A vehicle's lifting head is built on the bench and craned into its mast. Three welded lugs take the slings and stay on for later repairs.

- The head weighs about 790 kg. If one sling hangs slack, two lugs carry everything: 3.9 kN each.
- Shackles: 19 mm pin, 27 mm jaw.
- Two lugs stand upright on a flat track, 560 either side of the middle, and are pulled upward.
- The third stands out sideways from an upright housing wall and is pulled along that wall.
- One shape for all three places.
- Painted, damp surroundings.
- 60 a year.

The third place sets the shape, because there the pull bends the lug at its foot. A 12 mm S355 plate with a foot 70 long and the eye 42 out sees 3,900 × 42 / 9,800 = 17 N/mm² from the upward pull. Slings that meet in one hook also lean, and bend the plate across its thin way, where the foot has only 70 × 12² / 6 = 1,680 mm³. At 45° the sideways pull equals the upward one and adds 3,900 × 42 / 1,680 = 98 N/mm². Together that is 115 N/mm², a third of the yield strength. The two upright lugs have it easier. Past the eye, 34 × 12 mm of section remains, which comes to 10 N/mm² from the upward pull.

That reserve is deliberate: slings jerk, and the seam round the foot is made by hand.

The eye is 22 mm for the 19 mm pin, inside a round head of 28 radius, so the shackle can swing. Twelve millimetres fits the jaw with room to tilt. The sides taper from foot to head without a notch. Laser cutting gives outline and eye in one go, so nothing is left to drill.

The part in OpenSCAD (millimetres):

```openscad
// Sling lug.

$fn = 96;

THIN = 12;
SLING_LUG = [70, 28, 42];
SLING_EYE = 22;

module sling_lug() {
    w = SLING_LUG[0];
    r = SLING_LUG[1];
    h = SLING_LUG[2];
    rotate([90, 0, 0])
        linear_extrude(THIN, center = true)
            difference() {
                union() {
                    polygon([[-w / 2, 0], [w / 2, 0], [r, h], [-r, h]]);
                    translate([0, h]) circle(r);
                }
                translate([0, h]) circle(d = SLING_EYE);
            }
}

sling_lug();
```
